Behind the front half of an air cylinder's piston sits a second piece, which holds the guide ring and shuts in the seal and the magnet. Heights are from its rear face.

What it meets:
- the front half's hub, 23.97 mm across, ending at 3.8 mm, with the magnet in that end;
- the front half's flange, whose near face is at 8.3 mm; a seal 3 mm wide lies between flange and this piece and needs 0.15 mm side play;
- a countersunk M6 screw, head 13.44 mm, 90 degrees, which clamps the stack to the rod and may not stand proud;
- a split acetal guide ring, 29 mm inside, 31.94 outside, 3 wide, fitted last, from behind;
- the 32 mm bore, which this piece itself may not touch;
- a soft stop ring, 14 to 22 mm across, that takes the rear face with up to 3.3 kN.

Air at 10 bar, -20 to 80 °C. Yearly need: 3,000.

Every feature is round, so this is a turned part in 6061-T6. The recess and the guide ring's seat are cut in one chucking, which keeps the ring true to the hub.

The seal needs 3.15 mm in front of a flange at 8.3 mm, so the piece is 5.15 mm long. From the rear that divides into a 1 mm lip, a 3.15 mm seat for the guide ring and a 1 mm rib that parts ring and seal.

The lip is 30 mm across against the ring's 29. A 45 degree ramp starting at 28.6 mm opens the split ring until it snaps in behind the lip, so no loose retainer is needed. The rib is 31.4 mm across, 0.27 mm inside the guide ring's surface.

The recess is 24 H8 and 1.35 mm deep. Its 3.8 mm floor takes the whole countersink, with the screw's head 0.1 mm below the face.

CAD program (OpenSCAD, mm):

```openscad
// Piston back. The rear half: a full seat for the guide ring; it closes the seal's groove and the magnet's pocket. The rear face is z = 0.

$fn = 96;

EDGE_BREAK = 0.2;  // at the mouth of the recess
PISTON_D = 31.4;
PISTON_SEAL_ID = 24;
GUIDE_ID = 29;
GUIDE_W = 3;
SIDE_PLAY = 0.15;  // of the rings in their grooves
// the split ring rides up the ramp and snaps in behind the lip
GUIDE_LIP_D = 30;
GUIDE_LIP_L = 1;
GUIDE_RAMP = 0.7;
PISTON_RIB = 1;  // between guide ring and seal
BACK_L = GUIDE_LIP_L + GUIDE_W + SIDE_PLAY + PISTON_RIB;
BACK_FLOOR = 3.8;  // under the H8 recess that centres the back on the hub
LOCK_HEAD_D = 13.44;
LOCK_CLEAR_D = 6.6;
LOCK_SUNK = 0.1;

r = PISTON_D / 2;
lip = GUIDE_LIP_D / 2;
seat = GUIDE_ID / 2;
recess = PISTON_SEAL_ID / 2;
rib_at = BACK_L - PISTON_RIB;
sink_r = LOCK_HEAD_D / 2 + LOCK_SUNK;

module back() {
    rotate_extrude()
        polygon([
            [sink_r, 0],
            [lip - GUIDE_RAMP, 0],
            [lip, GUIDE_RAMP],
            [lip, GUIDE_LIP_L],
            [seat, GUIDE_LIP_L],
            [seat, rib_at],
            [r, rib_at],
            [r, BACK_L],
            [recess + EDGE_BREAK, BACK_L],
            [recess, BACK_L - EDGE_BREAK],
            [recess, BACK_FLOOR],
            [LOCK_CLEAR_D / 2, BACK_FLOOR],
            [LOCK_CLEAR_D / 2, sink_r - LOCK_CLEAR_D / 2]
        ]);
}

back();
```
